A lift-off console of about 10 kg slides home on an aluminium ledge, several times a day. Two identical runners under its foot plate carry it, so we need 240 a year.

From the middle of one runner: the foot plate is 6 mm thick, with M5 threads at 0 and 100 to front and rear. Docked, its underside is 8 above the ledge. There is room for 290 in length, and 20 outboard of the threads before the ledge ends.

The ledge's front edge is square, and users will push the console against it rather than lift it cleanly on. Someone may also lean on the docked console with 200 N. The ledge mustn't be scratched, and gets wet with cleaning fluid.

HDPE slides on aluminium without grease, doesn't mark it and ignores peroxide. As sawn wear strip it needs no tool.

The strip is 20 wide, 272 long and 8 high. Both ends are mitred at 45°, so the console rides up on to the ledge instead of hitting it. With both ends alike, a runner can't be fitted the wrong way round.

Load hardly matters: 300 N on two strips, with about three quarters of their length on the ledge, is under 0.1 MPa. Wear does matter. The countersinks are therefore cut 1.5 mm deeper than the M5 heads need, and that much can wear off before steel touches the ledge.

The countersinks are 14.2 across, which leaves 2.9 mm on each side in the 20 mm strip. A 12 mm screw then ends just inside the foot plate.

The model, in FreeCAD:

```python
"""Console runner."""

import FreeCAD as App
import Part
from FreeCAD import Vector

CLEAR = {3: 3.4, 4: 4.5, 5: 5.5, 6: 6.6, 8: 9}  # ISO 273 clearance holes
SINK = 2.24  # ISO 10642 head, in thread diameters
RUNNER, RUNNER_PITCH, RUNNER_SINK = (20, 272, 8), 100, 1.5

width, length, high = RUNNER

# its ends are bevelled to ride on to the ledge
profile = Part.makePolygon([
    Vector(-width / 2, -length / 2, 0),
    Vector(-width / 2, length / 2, 0),
    Vector(-width / 2, length / 2 - high, -high),
    Vector(-width / 2, -length / 2 + high, -high),
    Vector(-width / 2, -length / 2, 0),
])
runner = Part.Face(profile).extrude(Vector(width, 0, 0))

for k in (-1, 0, 1):
    y = k * RUNNER_PITCH
    hole = Part.makeCylinder(CLEAR[5] / 2, high + 2, Vector(0, y, -high - 1))
    sink = Part.makeCone(SINK * 2.5 + RUNNER_SINK, 2.5, (SINK - 1) * 2.5 + RUNNER_SINK, Vector(0, y, -high))
    runner = runner.cut(hole).cut(sink)

result = runner
Part.show(result)
```
